Holds the small gear motor that works a centrifuge's lid lock. Measure x from the motor's mounting face toward the motor, y from its output shaft, z from the chassis floor.
- Output shaft at z 46, with a 13 mm boss standing 1 mm proud of the face.
- Four M4 threads in the motor face: y −13 and 35, z 24 and 56.
- The motor's underside is 16 mm above the floor at its lowest.
- Floor holes for M5 screws from below: x 17, y −10 and 32. Their upper ends cannot be reached with a spanner once the motor is on.
- A crank turns on the shaft from x −6 outward.
- Load: up to 3.5 N m of torque, and 305 N up or down at the crank.

Needed: 1,500 a year.

The motor needs an upright face and a foot, so this is an angle with one bend: 3 mm DC01, laser-cut, bent, tumbled and zinc plated.

The upright leg is 66 mm wide and 62 mm high, which takes in all four motor screws. A 14 mm hole clears the boss, and 4.5 mm holes take the M4 screws.

Thickness is limited by the crank. From the 6 mm available, the sheet takes 3 mm and the low screw heads 2.2 mm, leaving 0.8 mm.

The foot reaches under the motor, where nobody can hold a nut. Its two holes are 6.4 mm, for M5 self-clinching nuts pressed in beforehand, so the bracket is fastened from below alone. The foot is as wide as the upright, with its screws 42 mm apart to resist twisting.

The model, in build123d:

```python
"""Gear bracket. x = 0 is the upright's face on the crank's side; the motor's mounting face is at x = 3."""

from build123d import *

CUT = Mode.SUBTRACT
CLINCH = {4: (5.4, 7.9), 5: (6.4, 8.7)}  # self-clinching nuts: hole, body
PLATE = 3
BASE_Z = 20
FLOOR_Z = BASE_Z + PLATE
RELEASE = (252.5, 55)
WORM = 14  # from the worm's axis, which the release key turns, up to the output shaft
GEAR_Z = RELEASE[1] + WORM
GEAR_SCREWS, GEAR_FEET = [(y, z) for y in (-13, 35) for z in (-22, 10)], [(20, -10), (20, 32)]


def flange(corner, inward, rise, width, length, t):
    """A leg of sheet and its bend (inside radius t), from the outside corner along inward x rise."""
    with BuildPart() as leg:
        with BuildSketch(Plane(corner, inward, Vector(inward).cross(Vector(rise)))):
            with Locations((2 * t, 2 * t)):
                Circle(2 * t)
                Circle(t, mode=CUT)
            Rectangle(2 * t, 2 * t, align=Align.MIN, mode=Mode.INTERSECT)
            with Locations((0, 2 * t)):
                Rectangle(t, length - 2 * t, align=Align.MIN)
        extrude(amount=width)
    return leg.part


def block(x, y, z):
    return Solid.make_box(x[1] - x[0], y[1] - y[0], z[1] - z[0], Plane((x[0], y[0], z[0])))


def rod(start, way, d, length):
    return Solid.make_cylinder(d / 2, length, Plane(start, z_dir=way))


up = GEAR_Z - FLOOR_Z
with BuildPart() as bracket:
    add(block((2 * PLATE, 30), (-22, 44), (0, PLATE)))
    add(flange((0, 44, 0), (1, 0, 0), (0, 0, 1), 66, up + 16, PLATE))
    for d, (y, z) in [(14, (0, 0))] + [(4.5, p) for p in GEAR_SCREWS]:
        add(rod((0, y, up + z), (1, 0, 0), d, PLATE), mode=CUT)
    with Locations(*GEAR_FEET):
        Hole(CLINCH[5][0] / 2)

result = bracket.part
```
